Please design the lid that closes an oil tank and carries the neck for its filler cap. Datum: centre of the tank's rim, x right, y forward, z up, in mm.

The rim is 81 wide at the back, 79.2 at the front and 85 deep, with R3 corners. The tank's walls are 3 thick there, with a screw boss 4.7 square inside each corner. A flat gasket, 0.4 thick when clamped, lies on it. M3 holes with 8 of full thread are tapped in the rim at x ±35.6, y −37.7 and at x ±34.9, y 37.7.

The cap has an M48x2 internal thread and is 60 across. Its skirt reaches 8 below the neck's top, and its gasket seals on the neck's end face between Ø40 and Ø46. The neck may rise 30 above the rim. Oil is poured from a can. Only splashing oil and the cap's tightening load the lid. We need 10,000 a year, and they stand among chips and coolant.

A die casting in A380 gives the outline, the hollow underside and the neck in one piece; only the gasket face and the neck are then turned. The lid is 10 mm high with a 3 mm roof, and the corners stay solid for the screws.

The screw holes are cored with draft. Their seats lie 5 mm above the gasket face, so M3 heads sink below the top and a 12 mm screw enters the tank by 6.6 mm, within the 8 mm of thread.

The neck rises to 23 mm. Its M48x2 thread is 9 mm long, and a groove 45 across and 3 wide below it lets the threading tool run out. The skirt of the closed cap stays about 5 mm above the lid. The bore narrows from 40 to 38 mm for draft. That leaves a wide mouth for pouring and a flat end face out to 46 mm for the cap's gasket.

CAD program (FreeCAD, mm):

```python
"""Lid. z = 0 is its gasket face, 0.4 above the tank's rim."""

from math import radians, tan

import FreeCAD as App
import Part
from FreeCAD import Vector

TANK_W = 81
TANK_D = 85
TANK_R = 3
SIDE_DRAFT = 0.6
BACK, FRONT = -TANK_D / 2, TANK_D / 2
MOUTH_W = 75
MOUTH_D = 79
LID_H, LID_EDGE_R, LID_DRAFT = 10, 1, 1.5
LID_T, LID_BOSS, LID_SCREW_INSET = 3, 6.5, 4.8
LID_HOLE = 3.4
LID_CBORE = 6
LID_SEAT = 5
NECK = 48
NECK_BORE = 40
NECK_FOOT = 11
NECK_TOP = 23
NECK_RELIEF_D = 45
NECK_RELIEF_W = 3


def slope(angle):
    return tan(radians(angle))


LID_SCREWS = [(side * (TANK_W / 2 - (y - BACK) * slope(SIDE_DRAFT) - LID_SCREW_INSET), y)
              for side in (-1, 1) for y in (BACK + LID_SCREW_INSET, FRONT - LID_SCREW_INSET)]


def turned(*outline):
    """A solid of revolution about Z from (radius, z) corners."""
    points = [Vector(r, 0, z) for r, z in outline]
    face = Part.Face(Part.makePolygon(points + points[:1]))
    return face.revolve(Vector(0, 0, 0), Vector(0, 0, 1), 360)


def rounded(corners, radius, inset, z):
    """A wire at height z: the counterclockwise corners rounded, then all moved in by inset."""
    points = [Vector(x, y, z) for x, y in corners]
    up = Vector(0, 0, 1)
    arcs = []
    for i, corner in enumerate(points):
        # outward normals of the sides before and after the corner
        n1 = (corner - points[i - 1]).normalize().cross(up)
        n2 = (points[(i + 1) % len(points)] - corner).normalize().cross(up)
        turn = 1 if n1.cross(n2).z > 0 else -1
        centre = corner - (n1 + n2) * (turn * radius / (1 + n1.dot(n2)))
        reach = turn * radius - inset
        arcs.append((centre + n1 * reach,
                     centre + (n1 + n2).normalize() * reach,
                     centre + n2 * reach))
    edges = []
    for i, arc in enumerate(arcs):
        edges.append(Part.Arc(*arc).toShape())
        edges.append(Part.LineSegment(arc[2], arcs[(i + 1) % len(arcs)][0]).toShape())
    return Part.Wire(edges)


def drafted(corners, radius, height, angle, edge_r):
    """A rounded outline drawn up from z = 0 with draft, its far edge rounded."""
    solid = Part.makeLoft([rounded(corners, radius, 0, 0),
                           rounded(corners, radius, height * slope(angle), height)], True, True)
    return solid.makeFillet(edge_r, [e for e in solid.Edges if e.CenterOfMass.z > height - 0.01])


def both_sides(right):
    """The whole outline from the corners of its right side, back to front."""
    return right + [(-x, y) for x, y in reversed(right)]


def tank_outline():
    return both_sides([(TANK_W / 2, BACK), (TANK_W / 2 - TANK_D * slope(SIDE_DRAFT), FRONT)])


def tank_mouth(boss):
    """The outline of the lid's hollow, which leaves a screw boss in each corner."""
    t = slope(SIDE_DRAFT)
    wide, narrow = MOUTH_W / 2, MOUTH_W / 2 - boss
    end, shoulder = MOUTH_D / 2, MOUTH_D / 2 - boss
    return both_sides([(narrow, -end),
                       (narrow - boss * t, -shoulder),
                       (wide, -shoulder),
                       (wide - 2 * shoulder * t, shoulder),
                       (narrow - (end + shoulder) * t, shoulder),
                       (narrow - 2 * end * t, end)])


lid = drafted(tank_outline(), TANK_R, LID_H, LID_DRAFT, LID_EDGE_R)
lid = lid.cut(drafted(tank_mouth(LID_BOSS), 0.47 * LID_BOSS, LID_H - LID_T, 4, 1))
for x, y in LID_SCREWS:
    lid = lid.cut(Part.makeCone(LID_CBORE / 2, LID_CBORE / 2 + 0.4, LID_H - LID_SEAT, Vector(x, y, LID_SEAT)))
    lid = lid.cut(Part.makeCone(LID_HOLE / 2 + 0.25, LID_HOLE / 2, LID_SEAT, Vector(x, y, 0)))
lid = lid.fuse(turned((0, LID_H), (NECK / 2 + 1.7, LID_H), (NECK / 2 + 0.7, NECK_FOOT), (NECK_RELIEF_D / 2, NECK_FOOT),
                      (NECK_RELIEF_D / 2, NECK_FOOT + NECK_RELIEF_W), (NECK / 2, NECK_FOOT + NECK_RELIEF_W),
                      (NECK / 2, NECK_TOP - 1), (NECK / 2 - 1, NECK_TOP), (0, NECK_TOP))).removeSplitter()
lid = lid.cut(Part.makeCone(NECK_BORE / 2, NECK_BORE / 2 - 1, NECK_TOP))

result = lid.removeSplitter()
Part.show(result)
```
